We need 6,000 small cross pins a year, each to anchor the end of a rubber strap, 14 x 3 mm with a 3 mm hole, behind a slot in a decoy's 2.5 mm plastic wall. The slot is 15 mm long and 7 mm wide, and the pin lies across the 7 mm, with the strap's middle 1.6 mm from one edge of the slot. The strap pulls with 11 N in use and 20 N while it is being fitted, and a spare has to go in from outside through the same slot, lying along its strap; it gets wet and freezes.

Going in beside a 3 mm strap through a 7 mm slot leaves 4 mm, so the pin is 4 mm thick. At 18 mm long it overlaps the slot by 7.4 mm on one side and 3.6 mm on the other.

A waist of 3.2 mm, as long as the strap is thick, sits in the 3 mm hole. The rubber grips it, and the sloping shoulders at both ends of the waist keep it centred.

The waist is the weakest section. At 20 N the nearer slot edge carries 15.4 N, and 15.4 N x 1.6 mm over 3.2 mm³ gives about 8 MPa. PA6 takes that easily and is tough enough for a thin pin that gets bent about during fitting. The ends taper so that they push through the rubber. It is injection moulded and parted along its axis, so it needs no slides.

CAD program (CadQuery, mm):

```python
"""Toggle. Goes through the strap's end, and lies across the slot, behind the decoy's wall."""

import cadquery as cq

STRAP_T = 3
TOGGLE_D = 4
TOGGLE_L = 18
TOGGLE_WAIST = 3.2

half = [
    (TOGGLE_WAIST / 2, STRAP_T / 2),
    (TOGGLE_D / 2, STRAP_T / 2 + 0.4),
    (TOGGLE_D / 2, TOGGLE_L / 2 - 1.5),
    (TOGGLE_D / 2 - 0.8, TOGGLE_L / 2),
    (0, TOGGLE_L / 2),
]
toggle = (
    cq.Workplane("XY")
    .polyline([(r, -y) for r, y in half[::-1]] + half)
    .close()
    .revolve(360, (0, 0, 0), (0, 1, 0))
)

result = toggle
```
